This body swings between a robot's forearm legs and holds the last axis's motor. Origin: centre of the swing axis y; x toward the tool. Legs are 59 apart; behind, 60 is free.

- Left: reducer output Ø46, face at y = 24, twelve M3 threads on Ø24. It can be screwed only from inside the body; heads are Ø5.7.
- Right, y = −27: hollow pin, pilot Ø30 × 3, four M3 on Ø39 at 45°.
- Front, x = 26: motor carrier, four M2.5 at (y, z) = (±17, −33), (±23.3, 27.5); 3 mm dowels at (17.5, 29.8), (−7, −34.5).
- Motor from the front: 38 square, 54 long, then Ø28 to x = −42. Sockets on its right side reach y = −22.5 and are plugged through the pin. A duct runs from them back to x = −35, and reaches y = −21.5.
- Gauge pin Ø4 on the right at x −29, z 29.

Peak torque 37 N m. 1,500 a year.

Everything inside has to line up with two axes at right angles, in a small block. I mill it from 6061 in three set-ups: reducer side, pin side and front. It is anodised black.

The width is 54, which leaves 2.5 mm to each leg. The back is round, R47.5 about the swing axis, and keeps at least 2.3 mm behind the pocket for the motor's end. Side edges have 1.5 mm chamfers.

A Ø30 bore from the right serves three jobs: it pilots the pin, lets the plugs in, and ends 3 mm short of the output's face as a seat for its screws. Their heads reach 24 + 5.7 = 29.7 mm across, so they just fit. At only 2 kN each they hold 12 × 2,000 × 0.15 × 0.012 = 43 N m by friction.

From the front come a pocket 39.4 × 53 for the motor, a Ø30 one for its end, and a round channel along which the sockets slide in.

The model, in FreeCAD:

```python
"""Wrist body."""

import math
import FreeCAD as App
import Part
from FreeCAD import Vector

X, Y, Z = Vector(1, 0, 0), Vector(0, 1, 0), Vector(0, 0, 1)


def at(x, y, z, way=Z):
    """A place whose own z points the given way."""
    x_dir = Y if abs(way.x) > 0.5 else X
    return App.Placement(Vector(x, y, z), App.Rotation(x_dir, way.cross(x_dir), way, "ZXY"))


def polar(radius, degrees):
    return radius * math.cos(math.radians(degrees)), radius * math.sin(math.radians(degrees))


def circle(place, pcd, count, start=0):
    return [place * App.Placement(Vector(*polar(pcd / 2, start + 360 * k / count), 0), App.Rotation())
            for k in range(count)]


def rod(place, d, low, high):
    """A cylinder along the z of place."""
    return Part.makeCylinder(d / 2, high - low, Vector(0, 0, low)).transformed(place.toMatrix())


def turned(profile):
    """A solid of revolution about z from (radius, z)."""
    points = [Vector(r, 0, z) for r, z in profile]
    return Part.Face(Part.makePolygon(points + points[:1])).revolve(Vector(0, 0, 0), Z, 360)


def bore(place, d, depth, lead=0.5):
    """A seat, from its mouth down, with a lead-in chamfer."""
    r = d / 2
    seat = turned([(0, 0), (r + lead, 0), (r, -lead), (r, -depth), (0, -depth)])
    return [seat.transformed(place.toMatrix())]


def holes(places, d, depth):
    return [rod(p, d, -depth, 0) for p in places]


def threads(places, m, depth):
    """Blind tapped holes, drilled three pitches deeper."""
    r, pitch = m / 2, PITCH[m]
    end = -depth - 3 * pitch
    hole = turned([(0, 0), (r, 0), (r, -depth), (r - pitch / 2, -depth), (r - pitch / 2, end), (0, end)])
    return [hole.transformed(p.toMatrix()) for p in places]


PITCH = {2.5: 0.45}
CLEAR = {3: 3.4}
ZERO_PIN = 4  # a gauge pin of this size through two links sets a joint's zero

# The J5 reducer: its flange, and its output face with the screws
J5_FLANGE = 14
J5_OUT = 27
J5_OUT_D = 46
J5_OUT_PCD = 24
J5_OUT_SCREWS = 12
J5_OUT_M = 3

# The hollow pin of the joint's idle side
TRUNNION_PILOT = 30
TRUNNION_PCD = 39
TRUNNION_SCREWS = 4
TRUNNION_M = 3

J5_SEAT_Y = 37
J5_ZERO_AT = (-29, 29)  # from J5, with the wrist stretched
WRIST_R = 47.5
WRIST_W = 54
WRIST_FRONT = 26
J5_PILOT_DEPTH = WRIST_W / 2 - (J5_SEAT_Y + J5_FLANGE - J5_OUT)
J5_PILOT = bore(at(0, WRIST_W / 2, 0, Y), J5_OUT_D, J5_PILOT_DEPTH, 0.3)
J5_HOLES_DEPTH = 3
J5_HOLES = holes(circle(at(0, WRIST_W / 2 - J5_PILOT_DEPTH, 0, Y), J5_OUT_PCD, J5_OUT_SCREWS), CLEAR[J5_OUT_M], J5_HOLES_DEPTH)
J5_TRUNNION_TURN = 45
J5_TRUNNION_PLACE = at(0, -WRIST_W / 2, 0, -Y)
J5_TRUNNION_SEAT = bore(J5_TRUNNION_PLACE, TRUNNION_PILOT, WRIST_W - J5_PILOT_DEPTH - J5_HOLES_DEPTH)  # its floor seats the output's screws
POCKET_LENGTH, POCKET_WIDTH, POCKET_RADIUS, POCKET_BACK = 39.4, 53, 8.2, -29
MOTOR_POCKET = Part.makeBox(WRIST_FRONT - POCKET_BACK, POCKET_LENGTH, POCKET_WIDTH,
                            Vector(POCKET_BACK, -POCKET_LENGTH / 2, -POCKET_WIDTH / 2))
MOTOR_POCKET = [MOTOR_POCKET.makeFillet(POCKET_RADIUS, [e for e in MOTOR_POCKET.Edges if e.BoundBox.XLength > 1])]
ENCODER_POCKET = [rod(at(-42.6, 0, 0, X), 30, 0, 13.6)]
PLUG_CHANNEL = [rod(at(-40.5, -9.8, 0, X), 30, 0, WRIST_FRONT + 40.5)]  # the motor's bare sockets slide in along it, and stop under the trunnion's bore
WRIST_ZERO = holes([at(J5_ZERO_AT[0], -WRIST_W / 2, J5_ZERO_AT[1], -Y)], ZERO_PIN, 5)
J5_TRUNNION_THREADS = holes(circle(J5_TRUNNION_PLACE, TRUNNION_PCD, TRUNNION_SCREWS, J5_TRUNNION_TURN), TRUNNION_M, (WRIST_W - POCKET_LENGTH) / 2)
ADAPTER_SPOTS = [(-17, -33), (17, -33), (-23.3, 27.5), (23.3, 27.5)]
ADAPTER_THREADS = threads([at(WRIST_FRONT, y, z, X) for y, z in ADAPTER_SPOTS], 2.5, 10.5)
WRIST_DOWEL_D, WRIST_DOWEL_SPOTS = 3, [(17.5, 29.8), (-7, -34.5)]  # they locate the J6 drive on the wrist
WRIST_DOWELS = holes([at(WRIST_FRONT, y, z, X) for y, z in WRIST_DOWEL_SPOTS], WRIST_DOWEL_D - 0.02, 6)

WRIST_EDGE = 1.5


def wrist_outline():
    """The wrist's side view: round behind, flat in front."""
    top = math.sqrt(WRIST_R ** 2 - WRIST_FRONT ** 2)
    side = -WRIST_W / 2
    upper, lower = Vector(WRIST_FRONT, side, top), Vector(WRIST_FRONT, side, -top)
    arc = Part.Arc(upper, Vector(-WRIST_R, side, 0), lower).toShape()
    return Part.Face(Part.Wire([arc, Part.LineSegment(lower, upper).toShape()]))


part = wrist_outline().extrude(Vector(0, WRIST_W, 0))
part = part.makeChamfer(WRIST_EDGE, [e for e in part.Edges if e.CenterOfMass.x < WRIST_FRONT - 0.1])
for feature in (J5_PILOT, J5_HOLES, J5_TRUNNION_SEAT, J5_TRUNNION_THREADS, WRIST_ZERO,
                MOTOR_POCKET, ENCODER_POCKET, PLUG_CHANNEL, ADAPTER_THREADS, WRIST_DOWELS):
    for tool in feature:
        part = part.cut(tool)

result = part.removeSplitter()
Part.show(result)
```
